Please design the strip that keeps one lower row of 4 mm balls in a carriage leg when the rail is out. It lives in the rail's waist. Heights are from the bed, widths from the rail's centreline.

- Balls: centre 10, height 10.8. The leg's groove ends at 10.3, height 12.91.
- Leg: inner face at 10.3 above height 6.6; a step underneath at 6.6 runs outward.
- Rail: waist wall at 6.6 from height 7.4 to 9.6, with 45° flanks that widen to 10 at heights 4 and 13. It passes at up to 2 m/s and must not touch.
- A strip seal lies below: shelf at height 5.6 from 12.1 to 13, then a neck that rises to the step.
- End caps 50.5 apart, each with a pocket 1.7 wide, 1.3 high and 2.7 deep, centred at 9.45, height 7.15.

Greasy, 0 to 60 °C. Two per carriage, 200,000 a year in all.

The space is an angle, so the part is one too: an upright in the waist and a foot under the leg. Acetal, injection moulded, holds such thin edges and is kind to the balls.

The upright runs from 7.0 to 10.2 and up to 10.3. Its top is hollowed to 2.2 radius round the ball row. From that edge to the leg's groove is 3.6, less than a ball. Its rail side follows the rail's flanks 0.3 away, which gives it a bevel at the bottom and a smaller one at the top.

The foot is 0.9 thick and reaches out to 12.9. It lies between the leg's step and the seal's shelf, so the strip can't drop or tip.

A tab of 1.5 x 1.1 at each end goes 2.5 into the cap, with a 0.3 lead-in. The strip is 50.1 long, which leaves 0.4 for heat and moulding scatter.

The part in FreeCAD (millimetres):

```python
"""Lower retainer. An angle in the rail's waist, whose hollow edge holds a lower row. Its foot lies between the leg and the bottom seal."""

import math
import FreeCAD as App
import Part
from FreeCAD import Vector

RAIL_W = 20
RAIL_H = 17.5
FOOT_H = 4
HEAD_Z, HEAD_CHAMFER = 14, 2.5  # middle of the head; the grooves lie in its four bevels
ROW_X, ROW_Z = 10, 3.2  # loaded rows, from the middle of the rail's head
WAY_D = 4.4
GAP = 0.3  # between the rail and all that passes it
BODY_L = 50.5
STEP_Z = 6.6
SLOT_H = 1
FIT, END_PLAY, LEAD_IN = 0.1, 0.2, 0.3  # play of mouldings a side and lengthwise; chamfer of the tabs
TAB_L = 2.5
LOWER_TAB_W, LOWER_TAB_T = 1.5, 1.1
LOWER_W, LOWER_TOP = 3.2, 10.3  # with the body it leaves a slot of 3.6, so the balls stay in off the rail
NECK_X = 13
END = BODY_L / 2
LEG_X = RAIL_W / 2 + GAP
SLOT_Z = STEP_Z - SLOT_H
LAND = RAIL_H - HEAD_CHAMFER - HEAD_Z

# The waist's 45 degree bevels, moved out by the gap: x + z = FOOT_BEVEL and z - x = HEAD_BEVEL
FOOT_BEVEL = RAIL_W / 2 + FOOT_H + GAP * math.sqrt(2)
HEAD_BEVEL = HEAD_Z - LAND - RAIL_W / 2 - GAP * math.sqrt(2)


def end_tabs(x, z, w, h):
    length = BODY_L + 2 * TAB_L
    tabs = Part.makeBox(w, length, h, Vector(x - w / 2, -length / 2, z - h / 2))
    end_edges = [e for e in tabs.Edges if abs(e.CenterOfMass.y) > END]
    return tabs.makeChamfer(LEAD_IN, end_edges)


outer = LEG_X - FIT
inner = outer - LOWER_W
neck_top = SLOT_Z + SLOT_H - FIT
half = END - END_PLAY

section = [
    (FOOT_BEVEL - SLOT_Z, SLOT_Z),
    (NECK_X - FIT, SLOT_Z),
    (NECK_X - FIT, neck_top),
    (outer, neck_top),
    (outer, LOWER_TOP),
    (LOWER_TOP - HEAD_BEVEL, LOWER_TOP),
    (inner, inner + HEAD_BEVEL),
    (inner, FOOT_BEVEL - inner),
]
points = [Vector(x, -half, z) for x, z in section]
strip = Part.Face(Part.makePolygon(points + points[:1])).extrude(Vector(0, 2 * half, 0))

# Way of the lower row
way = Part.makeCylinder(WAY_D / 2, BODY_L, Vector(ROW_X, -END, HEAD_Z - ROW_Z), Vector(0, 1, 0))
strip = strip.cut(way)

tabs = end_tabs(outer - LOWER_TAB_W / 2, STEP_Z + LOWER_TAB_T / 2, LOWER_TAB_W, LOWER_TAB_T)
result = strip.fuse(tabs).removeSplitter()
Part.show(result)
```
